Please design the body of a hand air valve. Datum: its centre, z towards the knob.

A spool slides 4 mm along z. Its four rubber rings, 8.3 mm across once stretched onto it, seal at 8.0. Knob in, they stand at z = -17.5, -8.8, 4.8 and 13.5. Outlet joins supply with the knob in and exhaust with it out, never both.

Three G1/4 ports take fittings with 12 mm threads, 20 mm across. Covers of 35 x 22 mm (x, y) close the ends at z = ±21.5. M3 screws enter 4.5 mm, at (-13.5, -7.5) and (13.5, 7.5) on top, (13.5, -7.5) and (-13.5, 7.5) below. The top cover's spigot is 11.95 across, 1.7 high.

Mounting: two M4 along y, 25.5 apart in z; or two M3 along x, at y, z = (-8.5, 15) and (8.5, -15).

8 bar, 15 bar proof; 75 g at most; 20,000 a year.

Aluminium keeps the block near 65 g; brass would triple that. It is sawn from extruded bar, bored on a lathe and ported on a mill.

Three turned chambers, 11.5 across and 4 wide, let the rings cross R2 shoulders and never a drilled edge. Three fittings won't fit along 43 mm, so two ports share one narrow side, 22.5 apart, and the third faces them. Each is 12.5 deep, which leaves 1 mm of wall to the bore. A 13.4 mm relief behind 8 mm of thread lets long studs seat.

The M3 pair are blind threads, 10 mm deep, in the third port's side. Screws right through the body would come out on the paired ports' side, 9.29 mm from a port's axis, where a 20 mm fitting overlaps them by 2.2 mm. Instead they come through a plate on the third port's side, which needs a hole for the one fitting there. Two of the cover threads run into the M3 holes, but their screws stop 0.5 mm short. The M3 and M4 holes also cross, so only one pair is used at a time. All these crossings leave nearly 8 mm of each M3 thread.

The model, in FreeCAD:

```python
"""Body."""

from math import cos, radians, sin, tan

import FreeCAD as App
import Part
from FreeCAD import Vector

WIDTH, DEPTH, CORNER_R = 35, 22, 1
EDGE = 0.3  # broken edges
BODY_H = 43
BORE_D = 8  # leaves a wall of 1 under the ports' floors
CHAMBER_D, CHAMBER_W, CHAMBER_PITCH = 11.5, 4, 9.7
RAMP_RISE, RAMP_ANGLE, RAMP_R = 0.5, 30, 2  # leads into each throat; the seals meet only its radius, at 20 degrees
RAMP_L = RAMP_RISE / tan(radians(RAMP_ANGLE))
REGISTER_D, REGISTER_H = 12, 2  # takes the top cover's spigot
PORT_D = 13.16
PORT_MOUTH_D, PORT_PITCH = 13.8, 22.5
PORT_DEPTH = 12.5
PORT_RELIEF_D, PORT_RELIEF_W = 13.4, 4.5  # an undercut behind 8 of full thread: it takes the tap's lead and a long stud's end
WINDOW_L, WINDOW_DEPTH = 9.5, 14.5  # joins a port's floor to its chamber
PORTS = {  # side, height of the port, height of its chamber
    "supply": (1, -PORT_PITCH / 2, -CHAMBER_PITCH),
    "outlet": (-1, 0, 0),
    "exhaust": (1, PORT_PITCH / 2, CHAMBER_PITCH),
}
WALL_HOLE_D, WALL_HOLE_X, WALL_HOLE_PITCH = 4.3, -10, 25.5  # for M4 screws through the wide face
BASE_HOLE_Y, BASE_HOLE_Z = 8.5, 15  # M3 threads in the third port's side; right through, the screws would meet the paired ports' fittings
BASE_HOLES = [(-BASE_HOLE_Y, BASE_HOLE_Z), (BASE_HOLE_Y, -BASE_HOLE_Z)]
BASE_THREAD_L, BASE_HOLE_DEPTH = 10, 12
SCREW_D = 3
SCREW_CORE_D = 2.5
SCREW_X, SCREW_Y = 13.5, 7.5
TOP_SCREWS = [(-SCREW_X, -SCREW_Y), (SCREW_X, SCREW_Y)]
BOTTOM_SCREWS = [(SCREW_X, -SCREW_Y), (-SCREW_X, SCREW_Y)]
SCREW_THREAD_L, SCREW_HOLE_DEPTH = 5.3, 6.1


def ramp_arc(z, direction):
    """Three points of the radius from a throat into a ramp that widens up (1) or down (-1) from z."""
    start = z - direction * RAMP_R * tan(radians(RAMP_ANGLE / 2))
    return [
        Vector(BORE_D / 2 + RAMP_R * (1 - cos(radians(a))), 0, start + direction * RAMP_R * sin(radians(a)))
        for a in (0, RAMP_ANGLE / 2, RAMP_ANGLE)
    ]


def bore_profile():
    """Outline of the body's bore, from the bottom up, closed on the z axis."""
    throat, ramp, floor = BORE_D / 2, BORE_D / 2 + RAMP_RISE, CHAMBER_D / 2
    register = BODY_H / 2 - REGISTER_H
    edges = []
    points = [Vector(0, 0, -BODY_H / 2), Vector(throat + EDGE, 0, -BODY_H / 2), Vector(throat, 0, EDGE - BODY_H / 2)]
    for _, _, z in PORTS.values():
        low, high = z - CHAMBER_W / 2, z + CHAMBER_W / 2
        arc_in = ramp_arc(low - RAMP_L, 1)
        arc_out = ramp_arc(high + RAMP_L, -1)[::-1]
        chamber = [Vector(r, 0, h) for r, h in ((ramp, low), (floor, low), (floor, high), (ramp, high))]
        edges += Part.makePolygon(points + [arc_in[0]]).Edges
        edges.append(Part.Arc(*arc_in).toShape())
        edges += Part.makePolygon([arc_in[-1]] + chamber + [arc_out[0]]).Edges
        edges.append(Part.Arc(*arc_out).toShape())
        points = [arc_out[-1]]
    points += [
        Vector(throat, 0, register - RAMP_L),
        Vector(ramp, 0, register),
        Vector(REGISTER_D / 2, 0, register),
        Vector(REGISTER_D / 2, 0, BODY_H / 2),
        Vector(0, 0, BODY_H / 2),
        Vector(0, 0, -BODY_H / 2),
    ]
    edges += Part.makePolygon(points).Edges
    return Part.Wire(edges)


def slot(centre, length, width, depth):
    """A slot along y, with length between the centres of its ends, extruded along x."""
    y, z = Vector(0, length / 2, 0), Vector(0, 0, width / 2)
    end = Vector(0, (length + width) / 2, 0)
    outline = Part.Wire([
        Part.Arc(centre + y - z, centre + end, centre + y + z).toShape(),
        Part.LineSegment(centre + y + z, centre - y + z).toShape(),
        Part.Arc(centre - y + z, centre - end, centre - y - z).toShape(),
        Part.LineSegment(centre - y - z, centre + y - z).toShape(),
    ])
    return Part.Face(outline).extrude(Vector(depth, 0, 0))


body = Part.makeBox(WIDTH, DEPTH, BODY_H, Vector(-WIDTH / 2, -DEPTH / 2, -BODY_H / 2))
body = body.makeFillet(CORNER_R, [e for e in body.Edges if e.BoundBox.ZLength > BODY_H / 2])
bore = Part.Face(bore_profile()).revolve(Vector(0, 0, 0), Vector(0, 0, 1), 360)
body = body.cut(bore)

for side, port_z, chamber_z in PORTS.values():
    inward = Vector(-side, 0, 0)
    mouth = Vector(side * WIDTH / 2, 0, port_z)
    body = body.cut(Part.makeCylinder(PORT_D / 2, PORT_DEPTH, mouth, inward))
    body = body.cut(Part.makeCone(PORT_MOUTH_D / 2, PORT_D / 2, (PORT_MOUTH_D - PORT_D) / 2, mouth, inward))
    relief = mouth + inward * (PORT_DEPTH - PORT_RELIEF_W)
    body = body.cut(Part.makeCylinder(PORT_RELIEF_D / 2, PORT_RELIEF_W, relief, inward))
    window = Vector(side * WIDTH / 2, 0, chamber_z)
    body = body.cut(slot(window, WINDOW_L - CHAMBER_W, CHAMBER_W, -side * WINDOW_DEPTH))

# Mounting holes
for z in (-WALL_HOLE_PITCH / 2, WALL_HOLE_PITCH / 2):
    body = body.cut(Part.makeCylinder(WALL_HOLE_D / 2, DEPTH + 2, Vector(WALL_HOLE_X, -DEPTH / 2 - 1, z), Vector(0, 1, 0)))
for y, z in BASE_HOLES:
    place, inward = Vector(-WIDTH / 2, y, z), Vector(1, 0, 0)
    body = body.cut(Part.makeCylinder(SCREW_D / 2, BASE_THREAD_L, place, inward))
    body = body.cut(Part.makeCylinder(SCREW_CORE_D / 2, BASE_HOLE_DEPTH, place, inward))

# Threads for the covers
for end, places in ((1, TOP_SCREWS), (-1, BOTTOM_SCREWS)):
    for x, y in places:
        place, inward = Vector(x, y, end * BODY_H / 2), Vector(0, 0, -end)
        body = body.cut(Part.makeCylinder(SCREW_D / 2, SCREW_THREAD_L, place, inward))
        body = body.cut(Part.makeCylinder(SCREW_CORE_D / 2, SCREW_HOLE_DEPTH, place, inward))

result = body.removeSplitter()
Part.show(result)
```
